A drone's battery is held down by a spring-loaded catch on each side, which the user presses inward with a finger. Design the catch. Datum (mm): x outward from the aircraft's centre plane, y from the catch's middle, z up from the ground.
- Side wall: inner face x 18.65, outer x 19.85; opening 18.4 wide, z 23 to 26.
- Rotor cage, when open for flight: from x 23.2 outward beside the opening, up to z 25. A finger reaches the catch only with the cages folded down.
- Deck above: underside z 24.7, top z 26, open over the same width from x 8.6 outward; its corner with the side wall is rounded 0.6.
- Guides at y ±10.98, under the deck; their corners with it are rounded 0.35.
- Plate below: top z 21.5, 0.5 thick, with a window x 9.4 to 12.8, y ±2.3, which must end the stroke.
- Stroke 1.6 inward.
- Spring: 3 outside, 2.3 inside, axis z 23.1, from x 0.6 to x 11; pushes 2.5 to 3.7 N.
- Battery base: z 26.4 to 27.6, slot x 10.1 to 13.4, y ±8.3; free above to z 29.3, out to x 14.5.
- Holds 7 N upward in a bump.
- 60,000 a year.

Release has to come early in the stroke, so the hook's barb overlaps the battery's base by only 0.65 mm. The finger face stands 0.95 mm proud of the wall, and the battery is free before the face is flush.

The hook is 16 mm wide and 1.3 mm thick. With 7 N about 1 mm off its middle, the root sees about 2 MPa, so plain ABS is enough. A slope on top lets the battery push the catch aside as it goes in.

The finger pushes lower than the hook pulls, which would tip a short slider. Long ears, 21.8 mm across, run under the deck between the guides, and their ends meet the side wall as the outer stop. A 4 mm tab underneath runs in the plate's window and ends the inward stroke at 1.6 mm. A 2.1 mm peg centres the spring.

All of this, with the grip groove, can be drawn along the stroke, so the injection mould needs no slide.

The part in FreeCAD (millimetres):

```python
"""Battery catch."""

import math

import FreeCAD as App
import Part
from FreeCAD import Vector

WALL = 1.2  # shells and covers
DRAFT = 0.6  # degrees, on long faces
CORNER_R = WALL / 2
SPINE_R = 20
SEAM_Z = 10
BAY_Z = 26
DECK_Z = BAY_Z - 1.3
PACK_Z = BAY_Z + 0.1
PACK_BASE_T = 1.2
PACK_BASE_Z = PACK_Z + 0.3  # underside of the battery's base
CATCH_X = (11, 20.8)
CATCH_HALF = 9
CATCH_Z = 23.1
CATCH_BACK_T = 1.5
CATCH_EAR = 10.9
CATCH_FOOT_Z = 21.6
CATCH_TAB = 2
HOOK_X, HOOK_HALF, HOOK_TOP, HOOK_BARB = (12, 13.3), 8, 29.1, 0.75  # it lets go after 0.65, before the catch is flush
CATCH_SPRING_Z = 23.1
KEEPER_T = 0.5
KEEPER_Z = 21.5
CATCH_TAB_Z = KEEPER_Z - KEEPER_T - 0.3


def lean(height, angle=DRAFT):
    return abs(height) * math.tan(math.radians(angle))


def pad(ys, zs, root, tip, draft=DRAFT):
    """A block or pocket that has these sizes at its root and narrows toward its tip."""
    (y0, y1), (z0, z1) = ys, zs
    ends = []
    for x, d in ((root, 0), (tip, lean(tip - root, draft))):
        points = [Vector(x, y0 + d, z0 + d), Vector(x, y1 - d, z0 + d), Vector(x, y1 - d, z1 - d), Vector(x, y0 + d, z1 - d)]
        ends.append(Part.makePolygon(points + points[:1]))
    return Part.makeLoft(ends, True, True)


def span(half, middle=0):
    return middle - half, middle + half


PACK_IN_Z = PACK_BASE_Z + PACK_BASE_T


def make_battery_catch():
    """Pressed inward, its hook lets go of the battery's base. Its ears run under the deck, and stop on the side wall."""
    back = CATCH_X[0] + CATCH_BACK_T
    top, barb = BAY_Z - 0.05, PACK_IN_Z + 0.1

    # ears, bevelled to clear the rounded corners under the deck
    ears = Part.makeBox(CATCH_BACK_T, 2 * CATCH_EAR, DECK_Z - 0.1 - CATCH_FOOT_Z, Vector(CATCH_X[0], -CATCH_EAR, CATCH_FOOT_Z))
    ears = ears.fuse(pad(span(CATCH_EAR), (CATCH_Z + 0.1, DECK_Z - 0.1), back, SPINE_R - WALL - lean(DECK_Z - SEAM_Z), draft=0.5))
    ears = ears.removeSplitter()
    # the nearly flat bends at the back's front face stay as they are
    bevelled = [e for e in ears.Edges
                if CATCH_Z + 0.5 < e.CenterOfMass.z < DECK_Z
                and CATCH_X[0] + 0.1 < e.CenterOfMass.x < SPINE_R
                and abs(e.CenterOfMass.x - back) > 0.1]
    ears = ears.makeChamfer(CORNER_R - 0.1, bevelled)

    button = pad(span(CATCH_HALF), (CATCH_Z, top), back, CATCH_X[1])
    plate = Part.makeBox(CATCH_BACK_T, 2 * CATCH_HALF, top - CATCH_Z, Vector(CATCH_X[0], -CATCH_HALF, CATCH_Z))
    tab = Part.makeBox(CATCH_BACK_T, 2 * CATCH_TAB, CATCH_FOOT_Z - CATCH_TAB_Z, Vector(CATCH_X[0], -CATCH_TAB, CATCH_TAB_Z))  # runs in the window of the plate below

    profile = [(HOOK_X[0], top - 0.5), (HOOK_X[1], top - 0.5), (HOOK_X[1], barb), (HOOK_X[1] + HOOK_BARB, barb), (HOOK_X[1] + HOOK_BARB, barb + 0.2),
               (HOOK_X[1] - 0.1, HOOK_TOP), (HOOK_X[0], HOOK_TOP)]
    points = [Vector(x, -HOOK_HALF, z) for x, z in profile]
    hook = Part.Face(Part.makePolygon(points + points[:1])).extrude(Vector(0, 2 * HOOK_HALF, 0))

    peg = Part.makeCone(2.1 / 2 + lean(2), 2.1 / 2, 2, Vector(CATCH_X[0], 0, CATCH_SPRING_Z), Vector(-1, 0, 0))

    catch = ears.multiFuse([button, plate, tab, hook, peg]).removeSplitter()
    groove = pad(span(CATCH_HALF + 1), span(0.45, (CATCH_Z + top) / 2), CATCH_X[1], CATCH_X[1] - 0.35, draft=20)  # grip groove
    return catch.cut(groove).removeSplitter()


result = make_battery_catch()
Part.show(result)
```
